Two angular contact bearings, 100 × 125 × 13, carry the forearm of a robot back to back on a 100 mm journal. Their outer rings are held 11 mm apart by a land in the housing, bored to 118. I need the ring that goes between the inner rings and decides how hard the pair is preloaded.

The inner rings are 108 across at their faces. Twelve M5 screws clamp them together with the ring between, about 80 kN in all. The ring turns with the journal, in grease, and has to slip over it by hand. One per robot, 1,500 a year.

With the outer rings 11 mm apart, the ring is also 11 mm long; a slightly shorter one gives more preload. So length and parallel faces matter, and the diameters don't. It is turned from C45 tube, and assembly picks it by measured length.

The bore is 100.2, which slips over the journal without locating anything. The outside is 107, just inside the 108 of the inner rings, so it bears on them alone and stays 5.5 mm clear of the housing's land.

After 0.3 mm chamfers the end faces have 911 mm². The clamp load presses them with 80,000 / 911 = 88 MPa, which C45 takes without hardening. Grease protects it, so it has no coating.

The model, in build123d:

```python
"""Preload ring."""

import math
from collections import namedtuple
from build123d import *

LEAD = 0.5
STOCK = 3  # on cast faces that are machined
Holes = namedtuple("Holes", "name side level points d depth thread size sink reamed", defaults=(0, 0, None, False))
Bore = namedtuple("Bore", "name side level centre steps seats", defaults=((),))  # steps: (diameter, depth); seats: diameters that fit
Flat = namedtuple("Flat", "name side level outline over closed", defaults=(STOCK + 3, False))  # all above level, within the outline
Turned = namedtuple("Turned", "outside inside edge", defaults=((), LEAD))  # steps from z = 0: (diameter, length) or (from, to, length)
Ring = namedtuple("Ring", "bore outside width")


def polar(radius, angle, centre=(0, 0)):
    return (centre[0] + radius * math.cos(math.radians(angle)), centre[1] + radius * math.sin(math.radians(angle)))


def grown(outline, by):
    return [(u, v, r + by) for u, v, r in outline]


B71820 = Ring(100, 125, 13)
J4_BEARING_X = (194, 218)
PRELOAD_L = J4_BEARING_X[1] - J4_BEARING_X[0] - B71820.width
PRELOAD_RING = Turned([(107, PRELOAD_L)], [(B71820.bore + 0.2, PRELOAD_L)], 0.3)


def plane(side, level, point=(0, 0)):
    """The plane that faces side ("+X" ... "-Z") at level, with its origin at a place on it."""
    (u, v), out = point, 1 if side[0] == "+" else -1
    origin, x_dir, z_dir = {"X": ((level, u, v), (0, 1, 0), (out, 0, 0)), "Y": ((u, level, v), (1, 0, 0), (0, out, 0)), "Z": ((u, v, level), (1, 0, 0), (0, 0, out))}[side[1]]
    return Plane(origin, x_dir, z_dir)


def on(side, level, point=(0, 0), turn=0):
    return plane(side, level, point).location * Rot(0, 0, turn)


def band(outline, axis="Z", level=0):
    """The face inside an outline, square to an axis at level."""
    where = plane({"X": "+X", "Y": "-Y", "Z": "+Z"}[axis], level)
    if len(outline) == 1:
        u, v, r = outline[0]
        return where * Pos(u, v) * Face(Wire.make_circle(r))
    pairs = list(zip(outline, outline[1:] + outline[:1]))
    normals = [math.degrees(math.atan2(b[1] - a[1], b[0] - a[0]) - math.acos((a[2] - b[2]) / math.dist(a[:2], b[:2]))) for a, b in pairs]
    edges = []
    for k, (a, b) in enumerate(pairs):
        sweep = (normals[k] - normals[k - 1]) % 360
        edges.append(Edge.make_three_point_arc(*(polar(a[2], normals[k - 1] + sweep * f, a) for f in (0, 0.5, 1))))
        edges.append(Edge.make_line(polar(a[2], normals[k], a), polar(b[2], normals[k], b)))
    return where * Face(Wire(edges))


def prism(outline, axis, start, end, draft=0, mode=Mode.ADD):
    """Extrudes an outline along an axis; with draft it narrows toward the end."""
    if draft:
        narrow = grown(outline, -abs(end - start) * math.tan(math.radians(draft)))
        return loft([band(outline, axis, start), band(narrow, axis, end)], ruled=True, mode=mode)
    return extrude(band(outline, axis, start), end - start, dir=plane("+" + axis, 0).z_dir, mode=mode)


def spin(section, where=Location(), mode=Mode.ADD):
    """Revolves a section of (radius, z) corners about the z axis of where."""
    axis = Plane(where)
    return revolve(where * Face(Wire.make_polygon([(r, 0, z) for r, z in section])), Axis(axis.origin, axis.z_dir), mode=mode)


def stepped(steps):
    """The (radius, z) corners along a run of turned steps."""
    points, z = [], 0
    for *diameters, length in steps:
        points += [p for p in ((diameters[0] / 2, z), (diameters[-1] / 2, z + length)) if p not in points[-1:]]
        z += length
    return points


def section_of(piece):
    """The half section of a turned piece, with a lead-in on each square outer corner."""
    outside, inside = stepped(piece.outside), stepped(piece.inside)
    top = outside[-1][1]
    if not inside:
        inside = [(0, 0), (0, top)]
    elif inside[-1][1] < top - 1e-6:
        inside += [(0, inside[-1][1]), (0, top)]
    loop, points = [Vector(p) for p in outside + inside[::-1]], []
    for before, here, after in zip(loop[-1:] + loop, loop, loop[1:] + loop[:1]):
        a, b = (here - before).normalized(), (after - here).normalized()
        size = min(piece.edge, (here - before).length * 0.45, (after - here).length * 0.45)
        points += [here - a * size, here + b * size] if here.X and a.cross(b).Z > 0.99 and size > 0.29 else [here]
    return [(p.X, p.Y) for p in points]


def hole_section(holes):
    """Half a hole, from its mouth at z = 0: counterbore, thread at its major diameter, drilled depth and point."""
    points = [(0, holes.sink[1]), (holes.sink[0] / 2, holes.sink[1]), (holes.sink[0] / 2, 0)] if holes.sink else [(0, 0)]
    if not holes.d:
        return points + [(0, 0)]
    r = holes.d / 2
    points += [(holes.size / 2, 0), (holes.size / 2, -holes.thread), (r, -holes.thread)] if holes.thread else [(r, 0)]
    return points + ([(r, -holes.depth), (0, -holes.depth - r * math.tan(math.radians(20)))] if holes.depth > holes.thread else [(0, -holes.thread - r / 3)])


def bore_section(bore):
    points, top = [(0, 0)], 0
    for d, depth in bore.steps:
        points += [(d / 2 + LEAD, top), (d / 2, top - LEAD)] if d in bore.seats else [(d / 2, top)]
        top = -depth
        points.append((d / 2, top))
    return list(dict.fromkeys(points)) + [(0, top)]


def machine(cuts):
    """Takes a list of faces, bores and holes out of the part that is being built."""
    flats = [prism(c.outline, c.side[1], c.level, c.level + (c.over if c.side[0] == "+" else -c.over), mode=Mode.PRIVATE) for c in cuts if isinstance(c, Flat)]
    bores = [spin(bore_section(c), on(c.side, c.level, c.centre), Mode.PRIVATE) for c in cuts if isinstance(c, Bore)]
    holes = [spin(hole_section(c), on(c.side, c.level, p), Mode.PRIVATE) for c in cuts if isinstance(c, Holes) for p in c.points]
    for tool in flats + bores:
        add(tool, mode=Mode.SUBTRACT, clean=False)
    if holes:
        add(holes, mode=Mode.SUBTRACT)


piece = PRELOAD_RING
cuts = ()

with BuildPart() as part:
    spin(section_of(piece))
    machine(cuts)

result = part.part
```
